While a 25.4 mm steel tube is drawn round a bending die, this part backs it from outside, and the tube slides through it under load. It swings freely on a 17.8 mm upright pin and stands on a flat bed, with 115 mm of height above. From the pin and the bed, the tube's axis passes 68 mm away and 28 mm up, and the tube leaves the bending die 57 mm ahead of the pin. The bending die's rim stops 1.6 mm short of the tube's axis, on the far side. The reaction is about 6.1 kN. It is lifted off by hand for tool changes. Expect 500 a year.

Sliding steel tube wears whatever backs it, so I take 42CrMo4 flat bar, mill it and nitride the surface.

The face stands 1.6 mm short of the tube's axis, which leaves a gap of 3.2 mm to the bending die. The groove has the tube's own radius of 12.7 mm and is 11.1 mm deep, less than half the tube, so the tube enters from the side.

The block is 132 mm long, and its middle 72 mm are cut back by 20 mm. Two pads remain, from 36 to 66 mm on each side of the pin. The front one backs the tube at 57 mm, where it leaves the die, and the free pin shares the load between both. The shape is the same on both sides of the pin.

The groove is rounded out at the ends of each pad with a 6 mm radius, so that no edge scores the tube. A height of 45 mm covers the groove with metal above and below.

CAD program (FreeCAD, mm):

```python
"""Counter die."""

import math
import FreeCAD as App
import Part
from FreeCAD import Vector

PIN_D = 18
TUBE_D = 25.4
TUBE_H = 28
DIE_GAP = 3.2
COUNTER = (132, 45)
COUNTER_BACK = 13
COUNTER_RELIEF = (72, 20)
COUNTER_REACH = 68  # from its pin to the tube's axis: the front pad backs the tube where it leaves the die, 57 ahead of the pin
COUNTER_FACE = COUNTER_REACH - DIE_GAP / 2
MOUTH_R, MOUTH_ANGLE = 6, 30  # the groove is rounded out at both ends of each pad


def at(x, r):
    """The point at x along the groove's axis and r in front of it."""
    return groove + Vector(x, -r, 0)


def flare(x, side):
    """Three points of a mouth's arc, from the groove at x outwards."""
    angles = [math.radians(a) for a in (0, MOUTH_ANGLE / 2, MOUTH_ANGLE)]
    return [at(x + side * MOUTH_R * math.sin(a), TUBE_D / 2 + MOUTH_R * (1 - math.cos(a))) for a in angles]


start, end, mouth = COUNTER_RELIEF[0] / 2, COUNTER[0] / 2, MOUTH_R * math.sin(math.radians(MOUTH_ANGLE))
groove = Vector(0, -COUNTER_REACH, TUBE_H)

die = Part.makeBox(COUNTER[0], COUNTER_FACE + COUNTER_BACK, COUNTER[1], Vector(-end, -COUNTER_FACE, 0))
relief = Part.makeBox(COUNTER_RELIEF[0], COUNTER_RELIEF[1], COUNTER[1], Vector(-start, -COUNTER_FACE, 0))
corners = [e for e in relief.Edges
           if abs(e.Length - COUNTER[1]) < 1e-6 and e.CenterOfMass.y > -COUNTER_FACE + 1]
relief = relief.makeFillet(1, corners)
pin = Part.makeCylinder(PIN_D / 2, COUNTER[1])
die = die.cut(relief).cut(pin)

inner = flare(start + mouth, -1)
outer = flare(end - mouth, 1)
profile = Part.Wire([
    Part.Arc(inner[2], inner[1], inner[0]).toShape(),
    Part.LineSegment(inner[0], outer[0]).toShape(),
    Part.Arc(outer[0], outer[1], outer[2]).toShape(),
    Part.LineSegment(outer[2], at(end + 1, 0)).toShape(),
    Part.LineSegment(at(end + 1, 0), at(start - 1, 0)).toShape(),
    Part.LineSegment(at(start - 1, 0), inner[2]).toShape(),
])
tube = Part.Face(profile).revolve(groove, Vector(1, 0, 0), 360)
die = die.cut(tube).cut(tube.mirror(Vector(0, 0, 0), Vector(1, 0, 0)))

result = die.removeSplitter()
Part.show(result)
```
